Need: a fixed axle for a plastic roller that presses a robot's track belt on the ground.

- It stands between two side plates whose facing sides are 103 mm apart, and helps to hold them at that distance. One M6 × 16 screw passes through each plate, 3.42 mm thick, on the axle's centre line.
- The roller has two ball bearings, 12 × 28 × 8. Their inner rings lie between 29 and 37 mm either side of the middle, and must be held both ways on the axle, so that roller, bearings and axle go in as one unit.
- Load: 220 N across the axle, shared by the two bearings.
- Wash water and grit; no maintenance.
- 1200 a year.

The plates set the length, 103 mm, and the bearings the journals, 12 mm. To hold the rings from inside, the middle 58 mm is left at 16 mm. From outside, a standard circlip sits in a groove 1.1 mm wide and 11.5 mm across, 37 mm from the middle. Nuts would do the same with more parts and could be overtightened on the bearings.

Each end is tapped M6, 16 mm deep, for 12.6 mm of screw. The thread runs under the circlip's groove, so I check that section. With 110 N on each bearing, 1.6 N m acts there on a ring 11.5 mm outside and 6 mm inside: 1600 / 138 mm³ = 12 MPa.

It is all turned work from 303 bar, which needs no coating in water. Both ends are alike.

CAD program (CadQuery, mm):

```python
"""Roller axle."""

import cadquery as cq

CHAMFER, MOUTH = 0.5, 0.4  # lead-in of ends and seats, and of tapped or reamed holes
PITCH = {3: 0.5, 4: 0.7, 5: 0.8, 6: 1, 10: 1.5}
SHAFT_D = 12
CLIP_D, CLIP_W = 11.5, 1.1  # DIN 471 groove
BEARING_W = 8
SPAN = 103
AXLE_TAP = 16
BELT_W = 90
RECESS = 8
HUB_L = BELT_W - 2 * RECESS
AXLE_SHOULDER = HUB_L / 2 - BEARING_W
SHOULDER_D = 16


def turned(points):
    """A turned piece from its (r, z) outline."""
    return cq.Workplane("XZ").polyline(points).close().revolve(360, (0, 0, 0), (0, 1, 0))


def both_ends(outline):
    """An outline from the upper end inward, and the same at the lower end."""
    upper = [(0, outline[0][1]), *outline]
    return [*upper, *[(r, -z) for r, z in upper[::-1]]]


def blind_hole(d, tapped, drill):
    """A tapped hole going down from z = 0, and the drilled room under it."""
    deep = tapped + 3
    return [(0, 0), (d / 2 + MOUTH, 0), (d / 2, -MOUTH), (d / 2, -tapped), (drill / 2, -tapped), (drill / 2, -deep), (0, -deep - 0.3 * drill)]


def tapped_hole(d, tapped):
    return turned(blind_hole(d, tapped, d - PITCH[d]))


def clip_groove(z):
    return cq.Workplane("XY", origin=(0, 0, z)).circle(SHAFT_D).circle(CLIP_D / 2).extrude(CLIP_W)


CLIP_GROOVES = (-HUB_L / 2 - CLIP_W, HUB_L / 2)


def journal_outline(end):
    return [(SHAFT_D / 2 - CHAMFER, end), (SHAFT_D / 2, end - CHAMFER), (SHAFT_D / 2, AXLE_SHOULDER), (SHOULDER_D / 2, AXLE_SHOULDER)]


axle = turned(both_ends(journal_outline(SPAN / 2)))
for z in CLIP_GROOVES:
    axle = axle.cut(clip_groove(z))

end_hole = tapped_hole(6, AXLE_TAP).translate((0, 0, SPAN / 2))
axle = axle.cut(end_hole).cut(end_hole.mirror("XY"))

result = axle
```
